- Supports the free side of a robot's wrist in its fork. A reducer on the other side drives and locates the wrist.
- Datum: the outer face of the fork's cheek, z inward along the bend axis.
- Cheek: 10 mm thick, 66 mm bore, four M4 threads on a 78 mm circle.
- The wrist's side begins at z = 12, with a 65 mm bore. In it sits a sealed ball bearing, 50 × 65 × 7 mm, from z = 15 to 22. Its inner ring is 55 mm across.
- The bearing must not take axial load.
- A 42 mm tube with motor leads turns with the wrist and passes out through this piece. Its 61 mm flange begins at z = 22.5.
- Outside, cover posts leave 92 mm diameter free.
- Load: about 150 N radial, 700 N in an emergency stop.
- Spatter and dust outside the wrist. Yearly need: 200.

The load is light. The geometry decides the shape: a short hollow axle that holds a bearing and lets a turning tube through. The bore is 43 mm, 0.5 mm clear of the tube, and leaves 3.5 mm of wall under the bearing.

The journal is 49.98 mm, so the inner ring slides on it. Its shoulder stops 0.5 mm short of the ring, and the reducer alone sets the wrist's place. This shoulder is 54 mm across and can touch only the inner ring.

A 64 mm collar reaches 2 mm into the wrist's 65 mm bore. The 0.5 mm gap round it is a labyrinth that keeps coarse dirt off the bearing's seal.

A 66 mm spigot centres the axle in the cheek, and an 88 mm flange, 5 mm thick, takes the four screws. Everything is round about one axis, so it is turned, and spigot and journal run true. C45 resists wear from the sliding ring better than aluminium. It is blackened.

The part in build123d (millimetres):

```python
"""Stub axle."""

import math
from typing import NamedTuple
from build123d import *

AT_BASE = Location()
DRAFT = 1.5  # on castings
LEAD = 0.5  # lead-in chamfer of bores, spigots and shaft ends
SLIP = 0.04  # a spigot is this much under its bore
CLEAR = {3: 3.4, 4: 4.5, 5: 5.5, 6: 6.6, 8: 9, 10: 11, 12: 13.5, 16: 18}
ORIGIN = (0, 0)


class Holes(NamedTuple):
    axis: str
    at: list
    start: float
    end: float
    d: float
    kind: str = "drill"  # or "ream", "tap"
    through: bool = True
    sink: tuple = ()  # counterbore: diameter, depth
    pitch: float = 0

    @property
    def way(self):
        """The way out of the hole's mouth."""
        return 1 if self.start > self.end else -1

    @property
    def seat(self):
        """Where a screw's head bears."""
        return self.start - self.way * (self.sink[1] if self.sink else 0)


def clearance(axis, at, start, end, m, sink=()):
    return Holes(axis, at, start, end, CLEAR[m], sink=sink)


def grown(outline, by):
    return [(a, b, r + by) for a, b, r in outline]


def polar(r, angle, spot=ORIGIN):
    return spot[0] + r * math.cos(math.radians(angle)), spot[1] + r * math.sin(math.radians(angle))


def ring(pcd, count, spot=ORIGIN, start=0):
    return [polar(pcd / 2, start + 360 * k / count, spot) for k in range(count)]


def point(axis, spot, w):
    a, b = spot
    return Vector({"X": (w, a, b), "Y": (a, w, b), "Z": (a, b, w)}[axis])


def along(axis, spot, w, way=1, spin=0):
    """The place of a piece whose own z runs along the axis."""
    return Location(Plane(point(axis, spot, w), point(axis, (1, 0), 0), point(axis, ORIGIN, way))) * Rot(0, 0, spin)


def band(axis, outline, w):
    """The face inside an outline."""
    if len(outline) == 1:
        return Face(Wire.make_circle(outline[0][2], Plane(along(axis, outline[0][:2], w))))
    pairs = list(zip(outline, outline[1:] + outline[:1]))
    normals = [math.degrees(math.atan2(q[1] - p[1], q[0] - p[0]) - math.acos((p[2] - q[2]) / math.dist(p[:2], q[:2]))) for p, q in pairs]
    edges = []
    for (p, q), before, after in zip(pairs, normals[-1:] + normals, normals):
        turn = (after - before) % 360
        edges.append(Edge.make_three_point_arc(*(point(axis, polar(p[2], before + turn * k / 2, p), w) for k in range(3))))
        edges.append(Edge.make_line(*(point(axis, polar(c[2], after, c), w) for c in (p, q))))
    return Face(Wire(edges))


def prism(axis, outline, start, end):
    return Solid.extrude(band(axis, outline, start), point(axis, ORIGIN, end - start))


def drafted(axis, outline, start, end, edge=0, draft=DRAFT):
    """A prism that narrows toward its end, with a rounded edge there."""
    face, way = band(axis, outline, start), point(axis, ORIGIN, end - start)
    solid = Solid.extrude_taper(face if face.normal_at().dot(way) > 0 else -face, way, draft)
    return solid.fillet(edge, max(solid.faces(), key=lambda f: f.center().dot(way)).edges()) if edge else solid


def spun(profile, place=AT_BASE):
    """A solid of revolution from points (diameter, z); a third number rounds that corner."""
    face = Face(Wire.make_polygon([(p[0] / 2, 0, p[1]) for p in profile]))
    for d, z, r in (p for p in profile if len(p) == 3):
        face = face.fillet_2d(r, [face.vertices().sort_by_distance((d / 2, 0, z))[0]])
    return Solid.revolve(face, 360, Axis.Z).moved(place)


def broken(profile):
    """A turned profile, counter-clockwise, with its square outer corners chamfered."""
    out = []
    for p, q, r in zip(profile[-1:] + profile, profile, profile[1:] + profile[:1]):
        u, v = Vector((q[0] - p[0]) / 2, q[1] - p[1]), Vector((r[0] - q[0]) / 2, r[1] - q[1])
        if q[0] and abs(u.dot(v)) < 1e-9 and u.cross(v).Z > 0 and min(u.length, v.length) > 2.5 * LEAD:
            out += [(q[0] + 2 * s.X, q[1] + s.Y) for s in (u.normalized() * -LEAD, v.normalized() * LEAD)]
        else:
            out.append(q)
    return out


def hole_profile(h):
    """Threads are plain at the major diameter; a blind one is drilled three pitches deeper."""
    depth, mouth = abs(h.end - h.start), [(h.sink[0], 0), (h.sink[0], -h.sink[1]), (h.d, -h.sink[1])] if h.sink else [(h.d, 0)]
    if h.through:
        return [(0, 0), *mouth, (h.d, -depth), (0, -depth)]
    core, floor = h.d - h.pitch, depth + 3 * h.pitch + (h.kind == "ream")
    return [(0, 0), *mouth, *([(h.d, -depth)] if h.pitch else []), *([(core, -depth)] if h.pitch else []), (core, -floor), (0, -floor - 0.3 * core)]


def room(feature):
    """The solids that a feature takes away."""
    f = feature
    if isinstance(f, Holes):
        return [spun(hole_profile(f), along(f.axis, spot, f.start, f.way)) for spot in f.at]
    if f.lead and len(f.outline) > 1:
        return [prism(f.axis, f.outline, f.start, f.end), drafted(f.axis, grown(f.outline, f.lead), f.start, f.start + math.copysign(f.lead, f.end - f.start), draft=45)]
    if f.lead:
        d, depth, place = 2 * f.outline[0][2], abs(f.end - f.start), along(f.axis, f.outline[0][:2], f.start, 1 if f.start > f.end else -1)
        return [spun([(0, 0), (d + 2 * f.lead, 0), (d, -f.lead), (d, -depth), (0, -depth)], place)]
    return [prism(f.axis, f.outline, f.start, f.end)]


def cut(*features):
    """Takes holes and pockets out of the piece that is being built."""
    for feature in features:
        add(room(feature), mode=Mode.SUBTRACT)


def turned(profile, *features):
    """A plain turned piece about z."""
    with BuildPart() as piece:
        with BuildSketch(Plane.XZ):
            Polygon(*[(d / 2, z) for d, z in broken(profile)], align=None)
        revolve(axis=Axis.Z)
        cut(*features)
    return piece.part


OUTPUT_PILOT = 2
SIDE_LEFT = -55
BEND_OUT_X = 41
BEARING = (50, 65, 7)
WRIST_HALF = BEND_OUT_X + OUTPUT_PILOT
BEARING_X = 3 - WRIST_HALF  # it is sunk, and the stub's collar reaches into the bore before it, 0.5 clear: a labyrinth ahead of its seal
BEARING_Z = BEARING_X - SIDE_LEFT  # from the stub's flange
BEARING_FLOAT = 0.5  # the inner ring slides on the stub; the reducer's bearing alone locates the wrist
STUB_BORE = 43
STUB = [(STUB_BORE, -5), (88, -5), (88, 0), (BEARING[1] + 1 - SLIP, 0), (BEARING[1] + 1 - SLIP, 9), (BEARING[1] - 1, 9), (BEARING[1] - 1, BEARING_Z - 1), (54, BEARING_Z - 1), (54, BEARING_Z - BEARING_FLOAT),
        (BEARING[0] - 0.02, BEARING_Z - BEARING_FLOAT), (BEARING[0] - 0.02, BEARING_Z + BEARING[2]), (STUB_BORE, BEARING_Z + BEARING[2])]
STUB_HOLES = clearance("Z", ring(78, 4, start=45), -5, 0, 4)

result = turned(STUB, STUB_HOLES)
```
